Spray nozzles hang below the four motor pods of a farm drone, and this part holds one nozzle carrier to one pod. With 300 drones a year that makes 1,200.

Take the middle of the pod's hole pattern as datum, on the pod's flat underside, with x along the arm. The pod's floor is 2.2 mm plastic with four 3.4 mm holes at x ±7, y ±13.5; screws come from inside. The carrier has a tongue 15 mm wide in y, rounded 8 mm above its pin. The pin is 6 mm, runs along y and sits 44 mm below the pod.

Cooling fins begin at x 21 and a bulge in the pod at x −28, so stay between them. The carrier weighs 0.5 kg, which makes 15 N in a rough landing. Fertiliser runs over everything here.

The tongue wants a prong on each side and the pod wants a flat top, and both can be had in one constant section. I extrude it in 6061-T6, saw it 26 mm long and drill it in a jig. Anodising protects it from fertiliser.

The section is 36 mm wide and 52 mm high. Its slot is 16 mm wide at the top and opens to 20 mm at the mouth, so the 15 mm tongue finds its way in. The prongs are 8 mm thick at their tips, far more than 15 N needs, so they also stand knocks in handling.

The four M3 threads go 8 mm deep from the top, so an M3 × 8 screw through the pod's floor gets nearly 6 mm of hold. A 16 mm square window between them takes out metal that would carry little. The 6 mm cross hole lies 8 mm above the tips.

The model, in CadQuery:

```python
"""Nozzle fork."""

import cadquery as cq

PITCH = 0.5    # ISO coarse thread, M3
FORK_W = 36
FORK_L = 26
FORK_H = 52
FORK_SLOT = 16
FORK_SLOT_H = 22
FORK_SCREWS = [(x, y) for x in (-7, 7) for y in (-13.5, 13.5)]


def tapped_hole(d, depth, tap):
    """A drilled hole down from the origin, as a solid to cut. tap: thread depth."""
    r = d / 2
    core = r - PITCH / 2
    return (
        cq.Workplane("XZ")
        .polyline([(0, 0), (r, 0), (r, -tap), (core, -tap), (core, -depth), (0, -depth - 0.6 * core)])
        .close()
        .revolve(360, (0, 0, 0), (0, 1, 0))
    )


def fork_body():
    w, s = FORK_W / 2, FORK_SLOT / 2
    half = [(w, 0), (w - 1, -14), (w, -FORK_H + FORK_SLOT_H), (w, -FORK_H), (s + 2, -FORK_H), (s, FORK_SLOT_H - FORK_H)]
    body = (
        cq.Workplane("YZ")
        .polyline(half + [(-x, y) for x, y in reversed(half)])
        .close()
        .extrude(FORK_L / 2, both=True)
        # waist and slot corners
        .edges("|X")
        .edges(cq.selectors.BoxSelector((-FORK_L, -FORK_W, FORK_SLOT_H - FORK_H - 1), (FORK_L, FORK_W, -13)))
        .fillet(6)
        # top and bottom corners
        .edges("|X and (>Z or <Z)")
        .fillet(1)
    )
    window = cq.Workplane("XY", origin=(0, 0, -13.5)).box(FORK_L + 2, FORK_SLOT, 16).edges("|X").fillet(3)
    return body.cut(window)


result = fork_body()

screw_hole = tapped_hole(3, 11, tap=8)
for x, y in FORK_SCREWS:
    result = result.cut(screw_hole.translate((x, y, 0)))

pin_hole = cq.Workplane("XZ", origin=(0, 0, 8 - FORK_H)).circle(6 / 2).extrude(FORK_W / 2 + 1, both=True)
result = result.cut(pin_hole)
```
